The wing of a solar toy insect holds its panel and lets a child aim it at the sun. Distances are in mm from the hinge axis and the mid-plane.

- Hinge: the body leaves a gap of 5.2 to each side, then a 2.7 bore to 8.3, in round lugs 4.7 across.
- Aiming: a sprung ridge lies 2.36 below the axis at the gap's left end, and can give 0.3. The wing must stay at several angles over at least 45°.
- Panel: 30 × 19 × 2.4, on a 21 × 14 × 1 foam pad; solder points 3.3 from its front edge, 3.8 to each side.
- Two 0.5 leads join it to a 6 × 12 motor, already soldered, which must pass through the wing. They leave the body under the hinge, within 1.2 of the mid-plane.
- The body's back, 20.4 wide, lies 4.7 below at 5 from the hinge and 3.0 below at 36.
- Fully open, at 130°, the wing rests on the head 4.8 from the hinge; 5 N at its tail must not break it.

100,000 a year.

The hard case is the push when open. With the tail 42.6 mm out, 5 N becomes 5 × 42.6 / 4.8 = 44 N at the head and about 20 N on each hinge pin. Pins of 2.6 mm, with a 1.55 mm lever, then bend to 18 MPa, which ABS bears. Their roots are rounded, and haunches lead the load from the bar into the tray.

It is one moulding with walls of about 1.1 mm. A 33 × 20.6 mm recess takes pad and panel. Below the solder points is a window of 8.5 × 11.4 mm, large enough for the 6 mm motor to pass end first. A groove under the hinge tongue clears the leads.

Four notches, 18° apart, are cut in the bar's left end and give 54° of aim. Beyond them the ridge rubs on a plain land. Flared skirts reach down beside the tray and end about 0.2 to 0.5 mm above the body's back.

CAD program (build123d, mm):

```python
"""Wing."""

from math import cos, hypot, radians, sin
from build123d import *

def polar(centre, radius, angle):
    return centre[0] + radius * cos(radians(angle)), centre[1] + radius * sin(radians(angle))


STEEP_DRAFT = 1.5
EDGE = 0.3
PLAY = 0.15  # small overlap between joined solids
FAR = 45  # beyond the wing's tail
LEAD_NOTCH_HALF = 1.2
WING_TOP, WING_FRONT, WING_REAR, WING_TAIL, WING_WALL = 1, 2.6, 40, 42.6, 1.1
WING_HALF_FRONT, WING_HALF_REAR, SKIRT_FLARE = 12.3, 11.3, 0.5
SKIRT_FRONT, SKIRT_TAIL, TAIL_LIP = (6, -4.5), -2.1, 1
WING_UNDERSIDE = [(WING_FRONT, 0), SKIRT_FRONT, (WING_TAIL, SKIRT_TAIL)]
RECESS_FRONT, RECESS_LENGTH, RECESS_WIDTH, RECESS_FLOOR, RECESS_CORNER = 5, 33, 20.6, -1.3, 0.5
WING_CEILING, WINDOW_LENGTH, WINDOW_WIDTH = -0.5, 8.5, 11.4
BAR_LENGTH, BAR_D, TONGUE_END, TONGUE_TOP = 10.1, 4.2, 3.7, 1.2
PIN_D = 2.6
PIN_END = 8
TONGUE_WALL = 2.2
WING_OPEN = 130  # the wing's front rim then lies on a land of the head, 4.8 from the hinge
TONGUE_HEEL, HAUNCH_FOOT, HAUNCH_END, WINDOW_CORNER = (4.7, -2.9), (5.6, -3.9), 15, 3  # they carry the hinge's load into the tray
NOTCHES, NOTCH_STEP, NOTCH_ROOT_R, NOTCH_CREST_R, NOTCH_WIDTH = 4, 18, 2.4, 2.65, 1.3
LAND_R, LAND_END = 2.5, 110  # beyond the notches it rubs on a plain land, until the wing is past upright
PANEL_FRONT = 6.2


def wing_form(profile, inset=0):
    """The body between the flared skirts, cut to a side profile."""
    lean = (WING_HALF_REAR - WING_HALF_FRONT) / (WING_REAR - WING_FRONT)
    with BuildPart() as part:
        for level in (2 * WING_TOP, 2 * SKIRT_FRONT[1]):
            half = WING_HALF_FRONT + (WING_TOP - level) * SKIRT_FLARE - inset
            edge = [(x, half + lean * (x - WING_FRONT)) for x in (0, FAR)]
            with BuildSketch(Plane.XY.offset(level)):
                Polygon(*((x, -y) for x, y in edge), *reversed(edge), align=None)
        loft()
        with BuildSketch(Plane.XZ):
            Polygon(*profile, align=None)
        extrude(amount=FAR, both=True, mode=Mode.INTERSECT)
    return part.part


bottom, low = RECESS_FLOOR - WING_WALL, SKIRT_FRONT[1] - WING_WALL
front, rear = RECESS_FRONT + PLAY, WING_TAIL - WING_WALL
with BuildPart() as wing:
    add(wing_form([*WING_UNDERSIDE, (WING_TAIL, SKIRT_TAIL + TAIL_LIP), (WING_REAR, WING_TOP), (WING_FRONT, WING_TOP)]))
    fillet(wing.edges().filter_by(lambda edge: abs(edge.center().Y) > BAR_LENGTH and edge.center().Z > SKIRT_TAIL and edge.center().X > RECESS_FRONT), EDGE)
    # hollow between the skirts, with the tray hanging in it
    room = [(0, low), (rear, low), (rear, SKIRT_TAIL + TAIL_LIP / 2), (WING_REAR, WING_CEILING), (front, WING_CEILING), (front, bottom), (0, bottom)]
    add(wing_form(room, WING_WALL * hypot(1, SKIRT_FLARE)), mode=Mode.SUBTRACT)
    with BuildSketch(Plane.XY.offset(WING_CEILING)) as tray:
        with Locations((RECESS_FRONT, 0)):
            Rectangle(RECESS_LENGTH + WING_WALL, RECESS_WIDTH + 2 * WING_WALL, align=(Align.MIN, Align.CENTER))
        fillet(tray.vertices().group_by(Axis.X)[-1], WING_WALL)
    extrude(amount=bottom - WING_CEILING, taper=STEEP_DRAFT)
    with BuildSketch(Plane.XZ):
        Polygon((TONGUE_END, WING_CEILING), HAUNCH_FOOT, (HAUNCH_END, bottom), (HAUNCH_END, WING_CEILING), align=None)
    extrude(amount=RECESS_WIDTH / 2 + WING_WALL - PLAY, both=True)
    # hinge bar and tongue, open below
    with BuildSketch(Plane.XZ):
        Circle(BAR_D / 2)
        Polygon((0, -BAR_D / 2), TONGUE_HEEL, (RECESS_FRONT, RECESS_FLOOR), (TONGUE_END, 0), (TONGUE_END, TONGUE_TOP), (0, TONGUE_TOP), align=None)
    extrude(amount=BAR_LENGTH / 2, both=True)
    with BuildSketch(Plane.XZ):
        Circle(BAR_D / 2 - WING_WALL)
        Rectangle(BAR_D, 2 * BAR_D, align=(Align.CENTER, Align.MAX))
    extrude(amount=BAR_LENGTH / 2 - TONGUE_WALL, both=True, mode=Mode.SUBTRACT)
    with BuildSketch(Plane.XZ.offset(BAR_LENGTH / 2)):  # notches and land for the click spring, free of undercuts
        teeth = [polar((0, 0), NOTCH_CREST_R if k % 2 else NOTCH_ROOT_R, -90 - k * NOTCH_STEP / 2) for k in range(-2, 2 * NOTCHES)]
        land = [polar((0, 0), LAND_R, -90 - turn) for turn in (NOTCHES * NOTCH_STEP, 90, LAND_END)]
        with BuildLine():
            Polyline(land[-1], polar((0, 0), BAR_D / 2 - PLAY, -90 - WING_OPEN), (0, 0), *teeth, land[0])
            ThreePointArc(land)
        make_face()
    extrude(amount=-NOTCH_WIDTH)
    with BuildSketch() as pin:  # a pin with a round root at each end of the bar
        Polygon((0, BAR_LENGTH / 2 - PLAY), (BAR_D / 2 - PLAY, BAR_LENGTH / 2 - PLAY), (BAR_D / 2 - PLAY, BAR_LENGTH / 2), (PIN_D / 2, BAR_LENGTH / 2), (PIN_D / 2, PIN_END), (0, PIN_END), align=None)
        fillet(pin.vertices().sort_by_distance((PIN_D / 2, BAR_LENGTH / 2))[0], EDGE)
        chamfer(pin.vertices().sort_by_distance((PIN_D / 2, PIN_END))[0], EDGE)
        mirror(about=Plane.XZ)
    revolve(axis=Axis.Y)
    # recess for the panel, the window under its solder pads, and a groove for the leads
    with BuildSketch(Plane.XY.offset(WING_TOP)):
        with Locations((RECESS_FRONT + RECESS_LENGTH / 2, 0)):
            RectangleRounded(RECESS_LENGTH, RECESS_WIDTH, RECESS_CORNER)
    extrude(amount=RECESS_FLOOR - WING_TOP, taper=STEEP_DRAFT, mode=Mode.SUBTRACT)
    with BuildSketch(Plane.XY.offset(RECESS_FLOOR)) as window:
        with Locations((PANEL_FRONT, 0)):
            Rectangle(WINDOW_LENGTH, WINDOW_WIDTH, align=(Align.MIN, Align.CENTER))
        fillet(window.vertices().group_by(Axis.X)[0], WINDOW_CORNER)
    extrude(amount=low - RECESS_FLOOR, mode=Mode.SUBTRACT)
    with Locations((0, 0, -BAR_D / 2)):
        Box(WINDOW_LENGTH, 2 * LEAD_NOTCH_HALF, BAR_D, align=(Align.MIN, Align.CENTER, Align.MAX), mode=Mode.SUBTRACT)

result = wing.part
```
